- Closes the bore of a spring plunger that pushes a microscope's stage against two centring screws. Distances count outwards from the bracket's edge.
- Bracket: 7.5 mm thick, with a 4 mm plunger bore at mid-thickness. It may be opened to 5 mm across, for 6.5 mm depth.
- Spring: 3.3 mm outside, 11 mm long when free, 18 N at its fitted length of 8.8 mm. Its inner end lies 7.5 mm inside the edge.
- Plunger tail: 1.8 mm across, ending 4 mm outside the edge. It moves 1 mm either way and should be guided.
- The stage's rim overhangs the edge by 1 mm and turns 3.85 mm above the plunger's axis.
- It must come out for service but not invite fingers.
- Indoor bench use; 300 caps a year.

With 7.5 mm of bracket there is little room round a 3.3 mm spring. The cap is a turned brass thimble: a 3.5 mm bore takes the spring, and an M5 thread outside holds it.

The thread's pitch is 0.35 mm. A standard M5 pitch of 0.8 mm, cut 0.56 mm deep, would leave 2.5 - 0.56 - 1.75 = 0.19 mm of wall. The fine one leaves 0.5 mm, and the spring's 26 N with the plunger 1 mm back is about 4 MPa on that ring of 6.3 mm².

The spring's length puts the cap's floor 8.8 - 7.5 = 1.3 mm outside the bracket, so the bore runs on into the head. The plunger's tail passes through a 2 mm hole there, which guides it and lets it move back.

The head is 7 mm across. It stays within the bracket's thickness and passes 0.35 mm under the turning rim. Two 1 mm holes take a pin spanner, so the cap is not mistaken for an adjusting knob. The shank is 6 mm long, 4.9 mm of it threaded, which lets the head seat before the cap touches bottom.

The model, in OpenSCAD:

```openscad
// Plunger cap.

$fn = 96;

RELIEF = 1.1;
PLUNGER_SPRING = [0.6, 3.3, 8, 11, 8.8];  // 18 N
BRACKET_T = 7.5;
BRACKET_R = 57.5;
BOSS_H = 6.5;
BOSS_SLOPE = 15;
CENTRING_R = 46;
CENTRING_Z = -BRACKET_T / 2;
TIP_R = 1.5;
TIP_AT = CENTRING_R - (BOSS_H + CENTRING_Z) * tan(BOSS_SLOPE) + TIP_R / cos(BOSS_SLOPE);
PLUNGER_L = 3.2;
CAP_L = 6;
CAP_FLOOR = TIP_AT + PLUNGER_L + PLUNGER_SPRING[4] - BRACKET_R;
EPS = 0.01;

// Corners of a male thread from its chamfered tip to the relief at its shoulder.
function threaded(d, pitch, tip, shoulder) =
    let (
        way = shoulder > tip ? 1 : -1,
        core = d / 2 - 0.7 * pitch,
        relief = shoulder - way * RELIEF
    )
    [[core, tip], [d / 2, tip + way * 0.7 * pitch], [d / 2, relief], [core, relief], [core, shoulder]];

// Revolves corners [r, z] about the z axis.
module turned(corners) {
    rotate_extrude() polygon(corners);
}

// A hole that goes down from its mouth.
module hole(d, at, depth) {
    translate(at - [0, 0, depth]) cylinder(d = d, h = depth + EPS);
}

difference() {
    turned(concat(
        [[1.75, CAP_FLOOR], [1.75, -CAP_L]],
        threaded(5, 0.35, -CAP_L, 0),
        [[3.5, 0], [3.5, 2.2], [3.2, 2.5], [1, 2.5], [1, CAP_FLOOR]]
    ));
    for (x = [-2.1, 2.1])  // for a pin spanner
        hole(1, [x, 0, 2.5], 1);
}
```
